At the top of a stacker's mast, a sheet enclosure wraps both posts and hides cables and sensor mounts; this is its outer wall, 200 a year. Widths are from the truck's centre-plane, depths forward from the posts' rear faces. The posts fill 245 to 417 mm on each side and are 114 mm deep, with their outer corners rounded by 4.5 mm. Between them the rear must stay open for the lifting carriage, which also passes 15 mm behind the posts. A lid lies on the wall at 2010 mm above the floor. The enclosure's front lies 227 mm forward; there a sensor hood pokes out through it, about 342 mm wide at lid height, with its underside near 1925 mm. Below 1890 mm the middle 410 mm stays open for two warning lights. It bears only the light sensor head. The truck may be 950 mm wide.

I make the wall as one strip of 3 mm S235, 165 mm high, so that no joint shows. It runs across the front, turns back by 45° corners, passes the posts 1 mm clear and hooks round behind them, ending at 245 mm where the carriage's opening begins. Behind the posts it stands only 4 mm proud, well inside the 15 mm.

That makes six bends and 842 mm of width. The strip nearly closes on itself, so it is bent from the ends inward.

The front has two cut-outs, made in the flat. One follows the hood with 1.5 mm of gap and opens at the top edge, so the hood can be let down from above; the other, 410 × 45 mm, leaves the lights free. About 33 mm of sheet between them ties the two halves. Edges are broken by 0.3 mm.

CAD program (CadQuery, mm):

```python
"""Crossbar band, the enclosure's outer wall. Wraps both posts; its rear stays open for the lifting carriage.

x points to the rear, and the posts' rear faces lie at x = -35; y = 0 is the truck's centre-plane, z = 0 the floor."""

import math
import cadquery as cq

T3 = 3.04
T8 = 7.94
BEND_R = 4
EDGE_BREAK = 0.3  # on the cut edges that a hand meets
HEIGHT = 2060
MAST_IN = 245
CROSSBAR_TOP, CROSSBAR_LOW, CROSSBAR_BELLY = 2018, 1845, 1890
CROSSBAR_FRONT, CROSSBAR_REAR, CROSSBAR_HALF, CROSSBAR_BEVEL, CROSSBAR_CHEEK = -262, -31, 421, 107, 205
MAST_TOP = CROSSBAR_TOP - T8
HOOD_REAR = -130
HOOD_HALF = 184
HOOD_LOW = 1918
HOOD_BEVEL = 46
HOOD_R = 20
DRAFT = 3
HOOD_LEAN = 7  # of the hood's flanks, which spread upward


def tan(degrees):
    return math.tan(math.radians(degrees))


def crossbar_corners(inset):
    """Half the crossbar's plan, from the front to the rear."""
    front, half, bevel = CROSSBAR_FRONT + inset, CROSSBAR_HALF - inset, CROSSBAR_BEVEL - inset * (1 - tan(22.5))
    return [(front, half - bevel), (front + bevel, half), (CROSSBAR_REAR - inset, half)]


def crossbar_block(inset, r):
    """The crossbar's full plan as a solid block, with rounded upright edges."""
    half = crossbar_corners(inset)
    return (
        cq.Workplane("XY", origin=(0, 0, CROSSBAR_LOW))
        .polyline([(x, -y) for x, y in half[::-1]] + half)
        .close()
        .extrude(MAST_TOP - CROSSBAR_LOW)
        .edges("|Z")
        .fillet(r)
    )


def shield(inset):
    """The sensor hood's outline, seen from the front."""
    knee = HOOD_HALF - (HEIGHT - HOOD_LOW - HOOD_BEVEL) * tan(HOOD_LEAN)
    half = [(knee - HOOD_BEVEL, HOOD_LOW), (knee, HOOD_LOW + HOOD_BEVEL), (HOOD_HALF, HEIGHT)]
    return (
        cq.Workplane("YZ", origin=(CROSSBAR_FRONT, 0, 0))
        .polyline(half + [(-y, z) for y, z in half[::-1]])
        .close()
        .offset2D(-inset, "intersection")
    )


def is_cut_edge(edge):
    """Whether an edge belongs to an outline, and is neither a bend line nor a corner across the sheet."""
    c = edge.Center()
    bend_line = abs(c.y) > MAST_IN + 1 and CROSSBAR_LOW + 1 < c.z < MAST_TOP - 1
    return abs(edge.Length() - T3) > 1e-3 and not bend_line


# The bent sheet, open at the rear between the posts
rear_gap = (
    cq.Workplane("XY", origin=(CROSSBAR_REAR - T3 / 2, 0, CROSSBAR_LOW))
    .rect(T3, 2 * MAST_IN)
    .extrude(MAST_TOP - CROSSBAR_LOW)
)
band = crossbar_block(0, BEND_R + T3).cut(crossbar_block(T3, BEND_R)).cut(rear_gap)

# Notches in the front, for the hood and the belly
hood_notch = (
    shield((HOOD_REAR - CROSSBAR_FRONT) * tan(DRAFT) - 1.5)
    .extrude(T3)
    .edges("|X")
    .fillet(HOOD_R - 5)
)
belly_notch = (
    cq.Workplane("YZ", origin=(CROSSBAR_FRONT, 0, (CROSSBAR_LOW + CROSSBAR_BELLY) / 2))
    .rect(2 * CROSSBAR_CHEEK, CROSSBAR_BELLY - CROSSBAR_LOW)
    .extrude(T3)
)
band = band.cut(hood_notch).cut(belly_notch)

result = band.edges().filter(is_cut_edge).chamfer(EDGE_BREAK)
```
